- The part closes one end of a ball valve's body after the ball is in, holds the second seat and sets how hard both seats press.
- Distances are along the pipe from the ball's centre.
- Body: 83 mm smooth bore from 24 to 38 mm, then an 86 x 2 mm internal thread from 43 mm to the end face at 55 mm.
- Seat: 63.6 mm outside, from 25 to 33.5 mm. A 54.5 x 2.5 O-ring goes behind it.
- Pipe connector: a flat face, 50 mm bore, drawn against the body's end at 55 mm. The joint must seal here, and the connector must slide off sideways.
- Waterway: 50 mm.
- Load: 10 bar over the 83 mm bore.
- No metal in contact with water, dilute acid or alkali.
- 5,000 a year.

Pressure on the 83 mm bore pushes outward with 1 MPa x π/4 x 83² = 5.4 kN. The thread has nearly 9 mm of full engagement, which puts about 5 MPa of shear on PVC.

The carrier is moulded in PVC, then its seal land, groove and thread are turned, since a straight pull can't form them. A 78 x 3 O-ring at 33 mm seals it in the body with 17% squeeze, ahead of the thread, so the thread stays dry.

Its front ends at 25 mm, 1 mm short of the end of the bore. That room lets the screwed-in depth set the load on the seats. The outer face lies flush at 55 mm and has a groove 2.3 mm deep for a 57 x 3 O-ring, which seals the connector and leaves only the ring's 0.7 mm to slide past when the valve comes out.

Six pockets, 19 mm deep, take the key that screws it in and also thin the wall for moulding. A shallower ring is cored from the front.

The part in FreeCAD (millimetres):

```python
"""Seat carrier."""

import math

import FreeCAD as App
import Part
from FreeCAD import Vector

BORE_R = 25
BODY_END = 55
CARRIER_D = 86
CARRIER_SEAL_R = 41.5
CARRIER_THREAD = 45
SEAT_R, SEAT_FRONT, SEAT_BACK = 32, 24, 33.5
SEAT_GLAND = [(26.8, SEAT_BACK), (26.8, SEAT_BACK + 2), (30.2, SEAT_BACK + 2), (30.2, SEAT_BACK)]
UNION_GLAND = [(27.3, BODY_END), (27.3, BODY_END - 2.3), (31.4, BODY_END - 2.3), (31.4, BODY_END)]


def turned(outline):
    """A solid of revolution from (radius, length) points."""
    points = [Vector(r, 0, z) for r, z in outline]
    face = Part.Face(Part.makePolygon(points + points[:1]))
    return face.revolve(Vector(0, 0, 0), Vector(0, 0, 1), 360)


def groove(outer, root, start, width):
    """The four points of a square groove in a turned outline."""
    return [(outer, start), (root, start), (root, start + width), (outer, start + width)]


def pocket_outline(z, inset):
    """One key pocket between two 3 mm webs 60 degrees apart, drawn in by inset all round."""
    inner, outer, web = 32.7 + inset, 36.5 - inset, 1.5 + inset

    def polar(r, angle):
        return Vector(r * math.cos(angle), r * math.sin(angle), z)

    middle, end = math.radians(30), math.radians(60)
    a_inner, a_outer = math.asin(web / inner), math.asin(web / outer)
    p1, p2 = polar(inner, a_inner), polar(outer, a_outer)
    p3, p4 = polar(outer, end - a_outer), polar(inner, end - a_inner)
    return Part.Wire([
        Part.LineSegment(p1, p2).toShape(),
        Part.Arc(p2, polar(outer, middle), p3).toShape(),
        Part.LineSegment(p3, p4).toShape(),
        Part.Arc(p4, polar(inner, middle), p1).toShape(),
    ])


CARRIER_RING = 33
CARRIER_OUTSIDE = [(CARRIER_SEAL_R - 0.7, SEAT_FRONT + 1), (CARRIER_SEAL_R - 0.1, SEAT_FRONT + 2.5), *groove(CARRIER_SEAL_R - 0.1, 39, CARRIER_RING - 2, 4),
                   (CARRIER_SEAL_R - 0.1, CARRIER_THREAD - 1.6), (CARRIER_D / 2, CARRIER_THREAD), (CARRIER_D / 2, BODY_END - 1.3), (CARRIER_D / 2 - 1.3, BODY_END)]

carrier = turned([(SEAT_R, SEAT_FRONT + 1), *CARRIER_OUTSIDE, *UNION_GLAND[::-1], (BORE_R + 0.3, BODY_END), (BORE_R, SEAT_BACK), *SEAT_GLAND, (SEAT_R - 0.1, SEAT_BACK)])
carrier = carrier.cut(turned([(34.5, SEAT_FRONT + 1), (34.6, SEAT_FRONT + 6), (36.9, SEAT_FRONT + 6), (37, SEAT_FRONT + 1)]))

# pockets for the key that screws it in
mouth = pocket_outline(BODY_END, 0)
bottom = pocket_outline(BODY_END - 19, 19 * math.tan(math.radians(1)))
pocket = Part.makeLoft([mouth, bottom], True)
for i in range(6):
    carrier = carrier.cut(pocket.rotated(Vector(0, 0, 0), Vector(0, 0, 1), 60 * i))

result = carrier
Part.show(result)
```
